A ball-spline nut turns the tool shaft of a robot, and this pulley drives the nut; 600 are needed a year. The nut ends in a 44 mm round face with six M4 threads on a 37 mm circle. A 25 mm shaft slides through the middle. An HTD 5M belt, 25 mm wide and 400 mm long, comes from a flanged 18-tooth pinion 103 mm away, and its centre runs 10 mm above the nut's face. The reduction is 3.11 to 1, with up to 20 N m at the nut. Another pulley turns separately 26 mm above the nut's face; its screw heads hang 4 mm lower, within 22 mm of the axis. The belt is put on from above.

The reduction gives 18 × 3.11 = 56 teeth, 88 mm over the tips. I turn the blank from 6061 bar, mill the teeth and anodise it, which keeps the rolling mass low.

The toothed width is 27 mm, 1 mm more than the belt on each side. A recess 44 mm across and 3.5 mm deep fits over the nut's end and centres the pulley. Six screws clamp a 7 mm web; at 18.5 mm radius they share 20 / 0.0185 = 1.08 kN, which friction under the web can carry.

Above the web a 47 mm well sinks the screw heads. It also makes room for those of the upper pulley, which hang 1.5 mm below this pulley's top face. The 26 mm hole leaves 0.5 mm round the shaft. There are no flanges, and the upper edge has a 1 mm bevel, so the belt slides on from above.

The part in FreeCAD (millimetres):

```python
"""Spline pulley. Its lower face lies on z = 0, 3.5 mm below the nut's face."""

import math
import FreeCAD as App
import Part
from FreeCAD import Vector

CLEAR = {3: 3.4, 4: 4.5, 5: 5.5, 6: 6.6, 8: 9, 10: 11}
LEAD_IN = 0.5
SPLINE_SEAT_H = 28
NUT_D = 44
NUT_FACE = 17
NUT_FACE_PCD = 37
# the pulley's HTD5 groove with its two radii
PITCH, CORD, DEPTH, ROOT, TIP = 5, 0.57, 2.2, 1.6, 0.45
GROOVE_FLARE = 6
TEETH = 56
BELT_WIDTH = 25
STAGE_HEIGHT = 55
PULLEY_WEB = 7
PULLEY_WELL = 47
PULLEY_HOLE = 26
PULLEY_LEAD_IN = 1
Z_AXIS = Vector(0, 0, 1)


def polar(r, angle):
    return Vector(r * math.cos(math.radians(angle)), r * math.sin(math.radians(angle)), 0)


def circle_of(pcd, count, start=0):
    return [polar(pcd / 2, start + 360 * k / count) for k in range(count)]


def hole(d, depth, mouth):
    """A bore that goes down from its mouth."""
    return Part.makeCylinder(d / 2, depth, mouth - Z_AXIS * depth)


NUT_FACE_HOLES = circle_of(NUT_FACE_PCD, 6, 30)

tip = TEETH * PITCH / math.tau - CORD


def groove_radius():
    """Where the round bottom of each groove has its centre."""
    return tip - DEPTH + ROOT


def groove_flank():
    """The +y side of the groove on +x: where its flank starts and ends, the centre of its tip radius, and where that meets the tip circle."""
    along, into = polar(1, GROOVE_FLARE), polar(1, 90 + GROOVE_FLARE)
    start = Vector(groove_radius(), 0, 0) + into * ROOT
    beside = start + into * TIP
    run = math.sqrt((tip - TIP) ** 2 - beside.dot(into) ** 2) - beside.dot(along)
    centre = beside + along * run
    return start, start + along * run, centre, centre * (tip / centre.Length)


def toothed():
    start, end, centre, edge = groove_flank()
    step = 360 / TEETH
    middle = end + edge - centre * 2
    corner = centre + middle * (TIP / middle.Length)
    # the same points on the groove's -y side
    start_low, end_low, corner_low, edge_low = [Vector(p.x, -p.y, 0) for p in (start, end, corner, edge)]
    next_edge = App.Rotation(Z_AXIS, step).multVec(edge_low)
    groove = [
        Part.Arc(edge_low, corner_low, end_low).toShape(),
        Part.LineSegment(end_low, start_low).toShape(),
        Part.Arc(start_low, Vector(tip - DEPTH, 0, 0), start).toShape(),
        Part.LineSegment(start, end).toShape(),
        Part.Arc(end, corner, edge).toShape(),
        Part.Arc(edge, polar(tip, step / 2), next_edge).toShape(),
    ]
    edges = [line.rotated(Vector(0, 0, 0), Z_AXIS, k * step) for k in range(TEETH) for line in groove]
    return Part.Face(Part.Wire(edges))


width = BELT_WIDTH + 2
SPLINE_PULLEY_H = STAGE_HEIGHT - width / 2
recess = SPLINE_SEAT_H + NUT_FACE - SPLINE_PULLEY_H
top = Vector(0, 0, width)

pulley = toothed().extrude(top)

# lead-in for the belt around the upper rim
rim_h = PULLEY_LEAD_IN + 1
rim_base = Vector(0, 0, width - rim_h)
rim = Part.makeCylinder(tip + 1, rim_h, rim_base).cut(
    Part.makeCone(tip + 1, tip - PULLEY_LEAD_IN, rim_h, rim_base))
pulley = pulley.cut(rim)

# seat of the nut, with a lead-in at its mouth
pulley = pulley.cut(Part.makeCylinder(NUT_D / 2, recess))
pulley = pulley.cut(Part.makeCone(NUT_D / 2 + LEAD_IN, NUT_D / 2, LEAD_IN))

pulley = pulley.cut(hole(PULLEY_HOLE, width, top))
for place in NUT_FACE_HOLES:
    pulley = pulley.cut(hole(CLEAR[4], width, place + top))
pulley = pulley.cut(hole(PULLEY_WELL, width - recess - PULLEY_WEB, top))

result = pulley.removeSplitter()
Part.show(result)
```
